- Front housing of a small arm-joint drive in a robot. It holds the output bearing and is itself held only by the reducer behind it.
- Datum: the output flange's face. Distances run backward.
- Output bearing: 51 mm outside, 5 mm wide, from 8 to 13 mm. Its inner ring turns; anything ahead of the outer ring must stay outside 46 mm.
- Bearing nut: M53 × 1, from 13 to 18.5 mm.
- Reducer flange: front at 20.5 mm, 5 mm thick, 66 mm outside, with a 53.5 mm spigot 1.5 mm long. Six M3 screws on 58.5 mm run through it into the motor housing; two 3 mm dowels stand at ±105°.
- At the elbow a trim drum with a 66.2 mm bore goes over the outside. Its front rim, of 51 mm bore, lies on the housing's front face at 6.5 mm, so the screw heads must be sunk and any collar must stay inside that bore.
- Loads: 30 N m of torque, 57 N m of bending, both peaks.
- 600 a year.

This short ring is turned from 7075-T6, with the bearing seat, nut thread and spigot bore cut in one chucking so that output and reducer share an axis.

The bearing seat is 4.85 mm deep, so the ring stands 0.15 mm proud and the nut clamps it. A lip of 47 mm bore holds the bearing at the front, and takes both the clamping and the bending. A 2 mm raised collar makes its inner part 3.5 mm thick, but the collar ends at 49.95 mm, inside the seat, so the lip's root is only 1.5 mm thick. Bending presses on the lip with up to 57 / (π × 0.0235²) = 33,000 N/m, or 33 N per mm of rim. Even if all of that bore on the inner edge, 2 mm from the root, it would make 6 × 33 × 2 / 1.5² = 176 MPa. 7075-T6 yields at about 500 MPa, which leaves room for the nut's clamping.

The six M3 screws go in from the front. At 2.2 kN each they grip 6 × 2,200 × 0.12 × 0.02925 = 46 N m, above the 30 asked. Bending adds about 4 × 57 / (0.0585 × 6) = 650 N to the most loaded one.

The 66 mm outside leaves little room: the counterbores are 5.8 mm for 5.5 mm heads, with just over 0.8 mm of wall on either side. That is the price of a slim arm.

The part in build123d (millimetres):

```python
"""Arm housing."""

import math
from collections import namedtuple
from build123d import *

X, Y, Z = Vector(1, 0, 0), Vector(0, 1, 0), Vector(0, 0, 1)
Thread = namedtuple("Thread", "pitch clear head sink key")  # ISO 4762 heads, ISO 273 holes
METRIC = {2: Thread(0.4, 2.4, 3.8, 4.4, 1.5), 3: Thread(0.5, 3.4, 5.5, 6.2, 2.5), 4: Thread(0.7, 4.5, 7, 7.5, 3),
          5: Thread(0.8, 5.5, 8.5, 9, 4), 6: Thread(1, 6.6, 10, 11, 5), 8: Thread(1.25, 9, 13, 14, 6)}
PRESS = 0.02
SNUG = 0.02
SLIP = 0.05
LEAD_IN = 0.4
Driver = namedtuple("Driver", "name d socket_y socket window plug_d plug_h lead_r lead_spread lead_hole leads")
SMALL = Driver("Small", 45, 15, (10.4, 5), 13, 15, 6, 19, 22, 4.4, 1)
Stack = namedtuple("Stack", "name face bearing socket gear motor shield tie tie_length dowel dowel_length key key_length driver")
SHORT = Stack("Small", 6.5, 8, 9, 13, 26, 41.5, 3, 10, 3, 12, 4, 8, SMALL)
DEEP = SHORT._replace(name="Shoulder", motor=28.5, tie_length=14)
STUB = DEEP._replace(name="Arm", motor=27, shield=40)
Cup = namedtuple("Cup", "boss bore bolts")
Drive = namedtuple("Drive", "name stack d bore race ring stator gap mount mount_m mount_n out out_m tie_circle tie_n cup", defaults=[None])
ARM = Drive("Arm", STUB, 66, 40, 51, 53.5, 53, 36, 0, 3, 0, 32, 3, 21.5, 10, Cup(27, 15, 58.5))
SPIGOT = 1.5
BAFFLE_GAP = 0.5
CLOCK_PIN = 2.5
NIP = 0.15
NUT_T = 5.5
RING_GEAR_W = 7
SPLINE_GRIP = 14.5
CUT = Mode.SUBTRACT


def polar(radius, degrees):
    return radius * math.cos(math.radians(degrees)), radius * math.sin(math.radians(degrees))


def circle_of(d, count, start=None):
    """Points evenly spaced on a circle; by default they straddle the X axis."""
    return [polar(d / 2, (180 / count if start is None else start) + 360 * k / count) for k in range(count)]


def pair(value, middle=0):
    return middle - value, middle + value


def disc(d, u=0, v=0):
    return Face(Wire.make_circle(d / 2, Plane((u, v, 0))))


def sketch_plane(axis, at):
    """Sketches across X are (y, z), across Y (x, z), across Z (x, y); a Plane stands for itself."""
    if isinstance(axis, Plane):
        return axis.offset(at), axis.z_dir
    return (Plane.YZ.offset(at) if axis == X else Plane.XZ.offset(-at) if axis == Y else Plane.XY.offset(at)), axis


def pad(axis, sketches, start, end, mode=Mode.ADD):
    """Extrudes one sketch or several along the axis, from start to end."""
    plane, way = sketch_plane(axis, min(start, end))
    extrude([plane * s for s in (sketches if isinstance(sketches, list) else [sketches])], abs(end - start), dir=way, mode=mode)


def pocket(axis, sketches, start, end):
    pad(axis, sketches, start, end, CUT)


def holes(axis, points, d, start, end):
    pocket(axis, [disc(d, *p) for p in points], start, end)


def turned(*corners, at=Plane.XY, mode=Mode.ADD):
    """Revolves corners (diameter, z) or (diameter, z, chamfer) about the plane's normal."""
    points, profile = [Vector(c[0] / 2, 0, c[1]) for c in corners], []
    for k, (corner, p) in enumerate(zip(corners, points)):
        sides = (points[k - 1], points[(k + 1) % len(points)])
        profile += [p + (q - p).normalized() * corner[2] for q in sides] if len(corner) > 2 else [p]
    revolve(at * Face(Wire.make_polygon(profile)), Axis(at.origin, at.z_dir), mode=mode)


def seats(axis, faces, points):
    """Planes on a frame's faces, looking outward along the axis, at the points of that axis's sketch plane."""
    return [Plane(sketch_plane(axis, face)[0].from_local_coords(p), z_dir=axis * math.copysign(1, face)) for face in faces for p in points]


def parting(drive):
    """Where the two rings of the output bearing part."""
    return (drive.bore + drive.race) / 2


def pilot(drive):
    return parting(drive) + 4.5


def cap_screws(drive):
    return circle_of((drive.d + drive.stator) / 2, 4)


def clock_pin(drive):
    """It clocks the end shield, with the encoders' board, and the cap."""
    return [(-(drive.d + drive.stator) / 4, 0)]


def mount_screws(drive):
    return circle_of(drive.mount, drive.mount_n)


def nut_thread(drive):
    return drive.race + 2


def ring_front(drive):
    return -drive.stack.gear - NUT_T - 0.5


def spline_faces(drive):
    """The circular spline's flange, which six screws clamp between the two housings."""
    return ring_front(drive) - SPIGOT, SPIGOT - drive.stack.motor


def spline_screws(drive):
    return circle_of(drive.cup.bolts, 6, 0)


def spline_dowels(drive):
    return [polar(drive.cup.bolts / 2, angle) for angle in pair(105)]


def baffle_face(drive):
    return -drive.stack.motor - BAFFLE_GAP


def housing_end(drive):
    return -drive.stack.shield - SPIGOT


def key_pins(drive):
    """Two radial pins hold a planetary set's ring gear when the housing is warm."""
    return seats(X, pair(drive.ring / 2 - drive.stack.key_length / 4), [(0, ring_front(drive) - RING_GEAR_W / 2)])


def stator_bay(drive):
    end = housing_end(drive)
    return (drive.d, end, LEAD_IN), (drive.stator, end, 0.3), (drive.stator, baffle_face(drive))


def housing_profile(drive):
    """With a strain wave set it ends at the circular spline, and the motor has a housing of its own."""
    s, lip, nose, seat, thread = drive.stack, parting(drive) + 1.5, pilot(drive) - SLIP, drive.race + SNUG, nut_thread(drive)
    split = spline_faces(drive)[0]
    back = ((drive.d, split, 0.2), (drive.ring, split, 0.3)) if drive.cup else (*stator_bay(drive), (drive.ring, baffle_face(drive), 0.3))
    return ((lip, 2 - s.face), (nose, 2 - s.face, LEAD_IN), (nose, -s.face), (drive.d, -s.face, LEAD_IN), *back, (drive.ring, ring_front(drive)),
            (thread, ring_front(drive)), (thread, NIP - s.gear), (seat, NIP - s.gear, 0.25), (seat, -s.bearing), (lip, -s.bearing))


def tail_holes(drive):
    end = housing_end(drive)
    holes(Z, cap_screws(drive), 3, end, end + 9)
    holes(Z, clock_pin(drive), CLOCK_PIN - PRESS / 2, end, end + 6)


drive = ARM

s = drive.stack
with BuildPart() as piece:
    turned(*housing_profile(drive))
    if drive.cup:
        front, back = spline_faces(drive)
        holes(Z, spline_screws(drive), METRIC[3].clear, front, -s.face)
        holes(Z, spline_screws(drive), METRIC[3].head + 0.3, back + SPLINE_GRIP, -s.face)
        holes(Z, spline_dowels(drive), s.dowel - PRESS, front, front + 5)
    else:
        tail_holes(drive)
        for at in key_pins(drive):
            holes(at, [(0, 0)], s.key - PRESS, 0, 20)
    if drive.mount_n:
        holes(Z, mount_screws(drive), drive.mount_m, -s.face, -s.face - 11)

result = piece.part
```
